This movable shelf carries 27.5 kg of records between two walls 342 mm apart, and must not tip with 100 N on its front edge or slide forward with a book. It rests on two bent wires, 3 mm thick, whose long parts run fore and aft with their middles 6.5 mm from the wall; measured back from the case's front edge, their legs enter the left wall at 50 and 274 mm and the right one at 38 and 262. The wires should not show, and the user lifts the shelf and draws it out forward, without tools. Behind it the case's back stands at 330 mm; in front a tongued lipping, 8 mm deep with a tongue 3.8 mm thick and 5 long, is glued on and stays behind the case's edge. Sag may be 1 mm, and 2,000 are needed a year.

Hidden wires mean grooves in the shelf's ends, and these set its thickness: a 4 mm lip above, 4 mm of groove and a 4 mm lip below. Beech-veneered plywood 12 mm thick then sags only 5 × 270 × 339³ / (384 × 8,000 × 46,080) = 0.4 mm.

The board is 339 × 320 mm, with a gap of 1.5 mm at each wall. Its end grooves are 7 mm deep and 3.2 high over the whole depth, so the shelf slides over the 3 mm wires.

From the front to just past the wires' rear legs, the groove's ceiling is 0.8 mm higher. Pushed home, the shelf drops by that much, and the step behind the legs keeps it from coming forward. Under a load on the front edge, the lower lips catch the wires after 1 mm.

The front edge is grooved 4 × 5.5 mm for the lipping. All three edges are cut on the router with disc cutters.

CAD program (FreeCAD, mm):

```python
"""Shelf, with its underside at z = 0; y = 0 is the middle of the case's depth, 175 mm behind its front edge."""

import FreeCAD as App
import Part
from FreeCAD import Vector

WIDTH = 720
DEPTH = 350
T = 12
LIP = 8  # depth of the lippings
EDGE_GROOVE = 4
EDGE_DEPTH = 5.5
BACK_INSET = 20  # from the rear of the case to the back's inner face
OPENING = (WIDTH - 3 * T) / 2
BOARD_Y = LIP - DEPTH / 2
BACK_Y = DEPTH / 2 - BACK_INSET
SETBACK = 1  # of shelves and drawer fronts
WIRE_SPAN = 224
WIRE_R = 3
LEFT_WIRE, RIGHT_WIRE = -13, -25  # middle of the wire on a bay's left and right wall, offset to miss in the divider
WIRE_GROOVE, DROP, RUN_OUT = 7, 0.8, 15  # pushed home, the shelf drops behind the wire's rear leg
SHELF_GAP = 1.5
SHELF_W, SHELF_Y = OPENING - 2 * SHELF_GAP, (BOARD_Y + SETBACK, BACK_Y - 1)
SEAT_ENDS = [(s, y + WIRE_SPAN / 2 - WIRE_R) for s, y in ((-1, LEFT_WIRE), (1, RIGHT_WIRE))]  # side, and where its seat runs out


def board(length, y0, y1, thickness=T):
    return Part.makeBox(length, y1 - y0, thickness, Vector(-length / 2, y0, 0))


def grooved_board(length, y0, y1):
    """A panel with the groove for its lipping in the front edge."""
    groove = Part.makeBox(
        length, 2 * EDGE_DEPTH, EDGE_GROOVE, Vector(-length / 2, y0 - EDGE_DEPTH, (T - EDGE_GROOVE) / 2)
    )
    return board(length, y0, y1).cut(groove)


def seat(x, y):
    """A slot from in front of the shelf, with its round end centred on x, y."""
    z = (T - EDGE_GROOVE) / 2
    left, right = Vector(x - RUN_OUT, y, z), Vector(x + RUN_OUT, y, z)
    front = Vector(0, -DEPTH, 0)
    outline = Part.Wire([
        Part.Arc(left, Vector(x, y + RUN_OUT, z), right).toShape(),
        Part.LineSegment(right, right + front).toShape(),
        Part.LineSegment(right + front, left + front).toShape(),
        Part.LineSegment(left + front, left).toShape(),
    ])
    return Part.Face(outline).extrude(Vector(0, 0, EDGE_GROOVE))


lower_lip = (T - EDGE_GROOVE) / 2
wire_grooves = [  # the way in for the wires
    Part.makeBox(2 * WIRE_GROOVE, DEPTH, EDGE_GROOVE - DROP, Vector(x - WIRE_GROOVE, -DEPTH / 2, lower_lip))
    for x in (-SHELF_W / 2, SHELF_W / 2)
]
seats = [seat(s * (SHELF_W / 2 - WIRE_GROOVE + RUN_OUT), y) for s, y in SEAT_ENDS]  # their seats

result = grooved_board(SHELF_W, *SHELF_Y).cut(wire_grooves).cut(seats).removeSplitter()
Part.show(result)
```
